Design the mouth of a spin dryer's bowl, through which a 180 mm rotor is taken out. All depths are from the front face of a 4 mm plate that has a 212.2 mm hole. The bowl's shell, 208 mm inside and 2 thick, starts 15 mm behind that face, and a drain trough is joined beneath. The door lands 2 mm in front of the face. Its 195 mm plug enters the mouth and carries an inflatable seal, 196 mm when relaxed, from 3 to 13 mm deep. Inflated, the seal presses outward with about 600 N and must keep the door shut against 94 N of bowl pressure. Deionised water and gas at up to 85 °C touch it, and no crevice may face the wafers. 200 a year.

A plain bore would hold the door by friction alone. I give the mouth a 200 mm throat, 2 to 3 mm deep, and let the bore widen by 10° behind it. The seal then works as a wedge: 600 × tan 10° = 106 N draws the door inward, already more than the 94 N, before friction helps. The throat clears the relaxed seal by 2 mm all round and passes the rotor.

In front, a short cone opens to 203 mm and guides the plug. A 216 mm lip lies on the plate and stands 2 mm proud as the door's landing. The 212 mm body passes the plate's hole and ends flush with the shell's outside. The shell butts on its back face and is welded right through, so there is no lap to hold water.

It is turned from hollow 316L bar with stock left in the bore. Welding shrinks the ring, so throat and taper are bored on the welded bowl, which is then electropolished.

The model, in build123d:

```python
"""Bowl ring. The door seal inflates against the taper behind its throat; the shell butts on its back, so that no lap is open to the wafers."""

import math
from build123d import *

MOUTH_D, RING_PROUD, RING_LIP = 200, 2, 8
RING_DEPTH, RING_THROAT, RING_TAPER = 15, (-3, -2), 10  # behind its throat the bore widens, so that the seal draws the door shut
BOWL_D = 208
BOWL_WALL = 2


def tan(degrees):
    return math.tan(math.radians(degrees))


def outline(points, plane=Plane.XY):
    """A sketch through the points; a third number rounds that corner."""
    with BuildSketch(plane, mode=Mode.PRIVATE) as sketch:
        with BuildLine():
            Polyline(*[p[:2] for p in points], close=True)
        make_face()
        for p in points:
            if len(p) == 3:
                fillet(sketch.vertices().sort_by_distance((p[0], p[1], 0))[0], p[2])
    return sketch.sketch


def half_section(points):
    """The section (radius, z) of a turned piece."""
    return outline(points, Plane.XZ)


r, seat = MOUTH_D / 2, BOWL_D / 2 + BOWL_WALL
inner, outer = RING_THROAT
section = [(r + (RING_DEPTH + inner) * tan(RING_TAPER), -RING_DEPTH), (seat, -RING_DEPTH), (seat, 0), (r + RING_LIP, 0), (r + RING_LIP, RING_PROUD),
           (r + 1.5, RING_PROUD), (r, outer), (r, inner)]
with BuildPart() as part:
    revolve(half_section(section), Axis.Z)

result = part.part
```
